This plate closes the top of a small quadcopter and is the hatch to its battery, which crews change outdoors with one key. Datum: on its underside, midway between the four studs, y toward the tail.

- Four fixed studs at x ±28, y ±55: shoulder 4 mm across and 1.5 high, head 7 across and 1 thick.
- Two posts tapped M3 at x ±17, y 131.
- Nose cover: its rear wall at y −103 has a slot 24.4 mm wide and 2.6 high, level with the datum.
- Body below: up to 85 mm wide from y −68 to 59, tapering to 48 at y ±78, ending at y 137. The next 6 mm behind it are free.

A 0.8 kg field pack may lie on top. Its two 20 mm straps cross under the plate near y ±40. A hard landing presses it down with 75 N. We need 2,000 a year.

The hatch should open with few screws, so it slides. Each stud gets a keyhole: a 7.6 mm hole for the head and a 4.4 mm slot for the shoulder, 5.5 mm long between centres. The free 6 mm behind the tail allow that travel. Only two countersunk M3 screws at the tail then keep the plate from sliding.

I take 2.5 mm phenolic laminate, routed from sheet. It insulates above the battery, and its thickness equals the stud's shoulder plus head. A recess over each keyhole leaves a 1.4 mm web under the head, with 0.1 mm of play, and the heads lie flush under a field pack.

At the front a tongue 20 mm wide enters the nose cover's slot and holds that end down. Sheet sold as 2.5 mm can be some 0.2 mm thicker, though, and a tongue of its full 2.7 mm would miss the 2.6 mm slot by 0.1 mm. So the tongue's top is routed down to leave 2.4 mm, which gives it 0.2 mm of play. The cut runs straight across the plate's front edge, 0.5 mm past the tongue's root, in the pass that cuts the recesses, with both depths set from the underside. Four slots, 24 x 3.5 mm at x ±36, y ±40, pass the 20 mm straps.

The model, in OpenSCAD:

```openscad
// Deck. The battery's hatch: with its two tail screws out, it slides aft and lifts off.
//
// The brief's datum, on the plate's underside, lies at z = 32 here.

$fn = 96;
eps = 0.01;

SIDES = [1, -1];
CORNERS = [[1, -1], [-1, -1], [1, 1], [-1, 1]];  // front left, front right, rear left, rear right
MIDDLE_T = 2;
DECK_T = 2.5;
DECK_TONGUE = [20, 2.5];
TONGUE_T = 2.4;  // enters the nose cover's 2.6 mm slot, even if the sheet is 0.2 mm over its size
// the deck is the battery's hatch: it slides aft off four studs
DECK_SLIDE = 5.5;
KEYHOLE_D = 7.6;
KEYHOLE_SLOT = 4.4;
KEYHOLE_WEB = 1.4;
STANDOFF_L = 30;
ROOF = MIDDLE_T + STANDOFF_L;
M3_CLEAR = 3.3;
SINK_R = 3.4;
ROUTER_R = 1.7;  // inside corners of the plates
NOSE_W = 24;
SHOULDER_W = 42.5;
BODY_REAR = 137;
DECK_FRONT = -103;
FRONT_SHOULDER = [[NOSE_W, -78], [SHOULDER_W, -68]];
REAR_SHOULDER = [[SHOULDER_W, 59], [NOSE_W, 78]];
SHOULDER_POST = [28, 55];
TAIL_POST = [17, 131];
STRAP_SLOT_X = 36;
STRAP_SLOT_Y = 40;
STRAP_SLOT_L = 24;
STRAP_SLOT_W = 3.5;

// The point and its mirror image across the middle.
function both(p) = [for (side = SIDES) [side * p[0], p[1]]];

function four(x, y) = [for (c = CORNERS) [c[0] * x, c[1] * y]];

// A closed outline from its +x half.
function symmetric(half) = concat(half, [
    for (i = [len(half) - 1 : -1 : 0])
        let (p = half[i])
        len(p) > 2 ? [-p[0], p[1], p[2]] : [-p[0], p[1]]
]);

function xy(p) = [p[0], p[1]];
function unit(v) = v / norm(v);

// The arc that rounds corner p, between its neighbours.
function corner_arc(before, p, after, r) =
    let (
        a = unit(before - p),
        b = unit(after - p),
        half_angle = acos(a * b) / 2,
        inward = unit(a + b),
        centre = p + inward * r / sin(half_angle),
        middle = atan2(-inward[1], -inward[0]),
        turn = sign(a[1] * b[0] - a[0] * b[1]),
        sweep = 180 - 2 * half_angle,
        steps = max(2, ceil($fn * sweep / 360))
    )
    [for (i = [0 : steps])
        let (angle = middle + turn * sweep * (i / steps - 0.5))
        centre + r * [cos(angle), sin(angle)]];

// A polygon with rounded corners; a third value gives a corner a radius of its own.
module outline(points, radius) {
    n = len(points);
    polygon([
        for (i = [0 : n - 1])
            let (p = points[i], r = len(p) > 2 ? p[2] : radius)
            each corner_arc(xy(points[(i + n - 1) % n]), xy(p), xy(points[(i + 1) % n]), r)
    ]);
}

DECK_STUDS = four(SHOULDER_POST[0], SHOULDER_POST[1]);
DECK_SCREWS = both(TAIL_POST);

module keyhole_slots(width) {
    for (stud = DECK_STUDS)
        translate(stud)
            hull()
                for (y = [-DECK_SLIDE, 0])
                    translate([0, y]) circle(d = width);
}

module strap_slot() {
    reach = (STRAP_SLOT_L - STRAP_SLOT_W) / 2;
    hull()
        for (side = SIDES)
            translate([0, side * reach]) circle(d = STRAP_SLOT_W);
}

module deck_sketch() {
    tongue = [
        [DECK_TONGUE[0] / 2, DECK_FRONT - DECK_TONGUE[1], 0.8],
        [DECK_TONGUE[0] / 2, DECK_FRONT + 0.3, ROUTER_R]
    ];  // hooks under the nose cover
    difference() {
        outline(symmetric(concat(
            tongue,
            [[NOSE_W, DECK_FRONT + 0.3, 1]],
            FRONT_SHOULDER,
            REAR_SHOULDER,
            [[NOSE_W, BODY_REAR - 0.2]]
        )), 2.5);
        // for the two 20 mm straps that come with a field pack
        for (p = four(STRAP_SLOT_X, STRAP_SLOT_Y))
            translate(p) strap_slot();
        for (stud = DECK_STUDS)
            translate(stud) translate([0, -DECK_SLIDE]) circle(d = KEYHOLE_D);
        keyhole_slots(KEYHOLE_SLOT);
    }
}

module countersunk_hole() {
    translate([0, 0, -DECK_T - eps])
        cylinder(d = M3_CLEAR, h = DECK_T + 2 * eps);
    sink = SINK_R - M3_CLEAR / 2;
    translate([0, 0, -sink])
        cylinder(r1 = M3_CLEAR / 2, r2 = SINK_R + eps, h = sink + eps);
}

module deck() {
    difference() {
        translate([0, 0, ROOF])
            linear_extrude(DECK_T) deck_sketch();

        // the studs' heads lie flush
        translate([0, 0, ROOF + KEYHOLE_WEB])
            linear_extrude(DECK_T - KEYHOLE_WEB + eps) keyhole_slots(KEYHOLE_D);

        // thins the tongue; this depth and the recesses' are set from the underside
        translate([-NOSE_W - 1, DECK_FRONT - DECK_TONGUE[1] - 1, ROOF + TONGUE_T])
            cube([2 * (NOSE_W + 1), DECK_TONGUE[1] + 1.8, DECK_T - TONGUE_T + eps]);

        for (p = DECK_SCREWS)
            translate([p[0], p[1], ROOF + DECK_T]) countersunk_hole();
    }
}

deck();
```
